- Closes the motor end of a robot's elbow housing against dust (IP50) and knocks.
- Datum: the housing's milled end face, a ring of Ø128 inside and Ø168 outside.
- Four M5 threads lie in that face on a 146 mm circle, 90° apart.
- The motor's rear cap, Ø61 and central, stands 14 mm out of the face. It must not be touched.
- The cover comes off for service with a hexagon key.
- The elbow swings past people and fixtures: no sharp edges, no screw heads that stand out.
- Yearly need: 400.

A shallow cup does this job. At 400 a year a sand pattern is affordable and a die isn't, so I cast it in A356 and mill only the rim and the screw seats.

It is 166 mm across, 1 mm inside the housing's edge all round, and 26 mm high. With a 5 mm wall the inside is 21 mm high, which leaves about 7 mm over the motor's cap. The side leans in by about 2 mm over its height and so leaves the sand easily. The outer edge is rounded to 14 mm.

The 146 mm screw circle falls inside the cup's outline. At each screw the wall therefore turns inward round a notch that is open to the rim. The head sits in it on a 6 mm floor, well below the crown, and a key reaches it straight. Where the notches cut the crown and the side, plain cuts would leave sharp corners of about 90°, on an elbow that swings past people. These edges are therefore rounded to 2 mm on the pattern. The corners along each notch's floor have the same radius, so that the rounding runs round the whole mouth. The 5 mm rim takes liquid gasket.

The part in CadQuery (millimetres):

```python
"""Elbow cover."""

import cadquery as cq

DRAFT = 1.5
STOCK = 3  # on machined faces of castings
SPOT = 2  # depth of a spot face
CLEAR = 5.5  # for an M5 screw
ELBOW_R = 84
ELBOW_COVER_CIRCLE, ELBOW_COVER_H = 146, 26


def outline(*corners):
    """A face through corners (u, v), or (u, v, radius) where they are rounded."""
    points = [c[:2] for c in corners]
    sketch = cq.Sketch().polygon(points + points[:1])
    for c in corners:
        if len(c) > 2:
            sketch = sketch.vertices(cq.NearestToPointSelector((c[0], c[1], 0))).fillet(c[2]).reset()
    return sketch


DOME_WALL, DOME_SEAT = 5, 6
NOTCH_EDGE = 2  # radius along a notch's floor and round its mouth, which people may touch

r, high, edge, circle = ELBOW_R - 1, ELBOW_COVER_H, 14, ELBOW_COVER_CIRCLE


def cup(wall=0):
    profile = outline(
        (0, -STOCK),
        (r - wall, -STOCK),
        (r - wall - high / 12, high - wall - 3, edge - wall),
        (r / 3, high - wall, 200),
        (0, high - wall),
    )
    return cq.Workplane("XZ").placeSketch(profile).revolve(360, (0, 0, 0), (0, 1, 0))


def notches(half, z, floor_edge=0):
    """Open toward the rim, round each screw; the floor's edges can be rounded, but for the open end."""
    profile = outline(
        (circle / 2 - half, -half, half - 1),
        (r + 9, -half),
        (r + 9, half),
        (circle / 2 - half, half, half - 1),
    )
    notch = cq.Workplane("XY", origin=(0, 0, z)).placeSketch(profile).extrude(high + 5, taper=-DRAFT)
    if floor_edge:
        notch = notch.faces("<Z").edges("not >X").fillet(floor_edge)
    solid = notch.solids().val()
    turned = [solid.rotate(cq.Vector(0, 0, 0), cq.Vector(0, 0, 1), 90 * k) for k in range(4)]
    return cq.Workplane(obj=cq.Compound.makeCompound(turned))


# its seam lies between two notches, clear of their rounded mouths
blank = cup().rotate((0, 0, 0), (0, 0, 1), 45)
pockets = notches(6, DOME_SEAT + SPOT, NOTCH_EDGE)
skin = blank.shells().val()


def at_mouth(e):
    """Whether an edge lies where a notch breaks through the dome's skin."""
    middle = cq.Vertex.makeVertex(*e.positionAt(0.5).toTuple())
    return middle.distance(skin) < 0.01 and middle.distance(pockets.val()) < 0.01


outer = blank.cut(pockets).edges().filter(at_mouth).fillet(NOTCH_EDGE)
room = cup(DOME_WALL).cut(notches(6 + DOME_WALL, -STOCK - 1))
below = cq.Workplane("XY").rect(4 * r, 4 * r).extrude(-2 * STOCK)

cover = (
    outer.cut(room)
    .cut(below)
    .copyWorkplane(cq.Workplane("XY", origin=(0, 0, DOME_SEAT + SPOT + 1)))
    .polarArray(circle / 2, 0, 360, 4)
    .cboreHole(CLEAR, 10, SPOT + 1, DOME_SEAT + SPOT + 2)
)

result = cover
```
